The lower link of a jellyfish robot's leg is held at its knee, driven by an M3 pivot 30 mm below it, and pushes a paddle that covers 137 to 211 mm from the knee, always under water. At the knee it enters a bearing eye 5 mm thick, with a pocket 7.56 mm wide and 3 mm deep that opens 16 mm from the axis and has its M2.5 screw at 10.5 mm; the paddle grips it between ribs 5.2 mm apart with a row of seven M2 holes, 8.5 mm apart from 147 mm on, 3 mm from its seat on the link's inner edge. A latex skin is screwed to the outer edge at 22 and 194 mm and must clear pivot parts of 6.5 mm radius; the load at 174 mm is 8.5 N in use and 28 N at servo stall, and twenty links are made yearly.

The link is a slender cantilever, so a plastic that softens in water is out. PBT-GF30 keeps its stiffness, and it is milled from 10 mm plate.

It is 5 mm thick, to fit between the paddle's ribs, and tapers from 7.5 mm wide behind the driven pivot to 6 mm at the paddle. At the weakest place, 45 mm from the knee, a stalled servo gives 28 × 129 / 46 = 79 MPa, below the material's roughly 130 MPa. A sharp step there would raise that, so the head runs into the shank by a slope with a 15 mm radius. In use the paddle gives way by about 6 mm.

The knee end is halved to a 3 mm lap with a 3.5 mm hole for an insert. Between 16 and 27 mm a ledge holds the skin 9.5 mm from the pivot line, clear of the 6.5 mm parts. Behind the lower skin screw the tip falls away slightly, along the skin.

The part in build123d (millimetres):

```python
"""Bar three. Its tip falls away behind the lower skin screw, along the skin."""

import math
from functools import cache
from build123d import *

PITCH = {2: 0.4, 2.5: 0.45, 3: 0.5, 4: 0.7, 6: 1}
LINK_W = 12
LINK_T = 5
SHIN_PIN = 30
SHIN = 211
BAR_W = 7.5
GUARD_IN = 7
GUARD_OUT = 9.5
SHIN_GUARD_END = 27
SHIN_HEAD_END, SHIN_ROOT_W, SHIN_W, SHIN_EDGE = 37, 7.5, 6, 6.5
SHIN_SHOULDER, SHIN_BLEND = 6, 15  # behind the driven pivot, the shoulder slopes into the root; a stalled servo puts about 80 MPa there
SHIN_SKIN_HOLES = (22, 194)
SKIN_HOLE_DEPTH = 6
EYE_L = 16
EYE_SCREW = 10.5
LAP = 3
LAP_ROOT = 1.5
BAR_INSERT_D = 3.5
PIVOT_D = 3
PADDLE_L = 74
PADDLE_HOLE_0 = 10
PADDLE_HOLE_STEP = 8.5
PADDLE_HOLES = 7
PADDLE_AT, SHIN_MIDDLE = SHIN - PADDLE_L, SHIN_W / 2 - SHIN_EDGE
PADDLE_HOLE_X = [PADDLE_HOLE_0 + k * PADDLE_HOLE_STEP for k in range(PADDLE_HOLES)]
UP = (Align.CENTER, Align.CENTER, Align.MIN)
CORNER = (Align.MIN, Align.MIN, Align.MIN)


def tan(degrees):
    return math.tan(math.radians(degrees))


def half_section(*corners):
    """Half of a round piece's section, from (radius, z) corners."""
    with BuildSketch(Plane.XZ) as section:
        Polygon(*corners, align=None)
    return section.sketch


def core_depth(d, depth):
    """How deep a blind hole is drilled for a thread of that depth."""
    return depth + 1.6 * PITCH[d]


@cache
def tapped(d, depth):
    """The room of a blind tapped hole, from z = 0 down."""
    core, drilled = (d - PITCH[d]) / 2, core_depth(d, depth)
    with BuildPart() as part:
        revolve(half_section((0, 0), (0, -drilled - core / tan(59)), (core, -drilled), (core, -depth), (d / 2, -depth), (d / 2, 0)), Axis.Z)
    return part.part


def edge_place(x, outward):
    """A place on a link's outer edge, whose z axis points outward."""
    return Pos(x, -outward, LINK_T / 2) * Rot(90, 0, 0)


inner, root = SHIN_W - SHIN_EDGE, SHIN_ROOT_W - SHIN_EDGE
upper, lower = SHIN_SKIN_HOLES
tip = SHIN_EDGE - (GUARD_OUT - SHIN_EDGE) * (SHIN - lower) / (lower - upper)
with BuildPart() as shin:
    with BuildSketch() as outline:
        with BuildLine():
            FilletPolyline((EYE_L, -GUARD_OUT), (SHIN_GUARD_END, -GUARD_OUT), (SHIN_GUARD_END, -SHIN_EDGE), (lower, -SHIN_EDGE), (SHIN, -tip), (SHIN, inner), (PADDLE_AT, inner),
                           (SHIN_HEAD_END + SHIN_SHOULDER / 2, root), (SHIN_HEAD_END - SHIN_SHOULDER / 2, LINK_W / 2), (EYE_L, LINK_W / 2),
                           radius=(0, 0, 2, 0, 1, 1, 0, SHIN_BLEND, 3, 0), close=True)
        make_face()
        with Locations((EYE_L, 0)):
            SlotCenterToCenter(2 * (EYE_L - EYE_SCREW), BAR_W)
        fillet(outline.vertices().filter_by(lambda v: abs(v.X - EYE_L) < 0.01 and abs(v.Y) < BAR_W / 2 + 0.01), LAP_ROOT)
        with Locations((EYE_SCREW, 0)):
            Circle(BAR_INSERT_D / 2, mode=Mode.SUBTRACT)
        with Locations((SHIN_PIN, 0)):
            Circle(PIVOT_D / 2, mode=Mode.SUBTRACT)
        with Locations([(PADDLE_AT + x, SHIN_MIDDLE) for x in PADDLE_HOLE_X]):
            Circle(1, mode=Mode.SUBTRACT)
    extrude(amount=LINK_T)
    Box(2 * EYE_L, LINK_W, LINK_T - LAP, align=UP, mode=Mode.SUBTRACT)
    with Locations((EYE_L, -GUARD_OUT, -LINK_T)):
        Box(SHIN_GUARD_END - EYE_L, GUARD_OUT - GUARD_IN, LINK_T, align=CORNER)
    with Locations(edge_place(upper, GUARD_OUT)):
        add(tapped(2, SKIN_HOLE_DEPTH), mode=Mode.SUBTRACT)
    with Locations(edge_place(lower, SHIN_EDGE)):
        Hole(1, SHIN_W)

result = shin.part
```
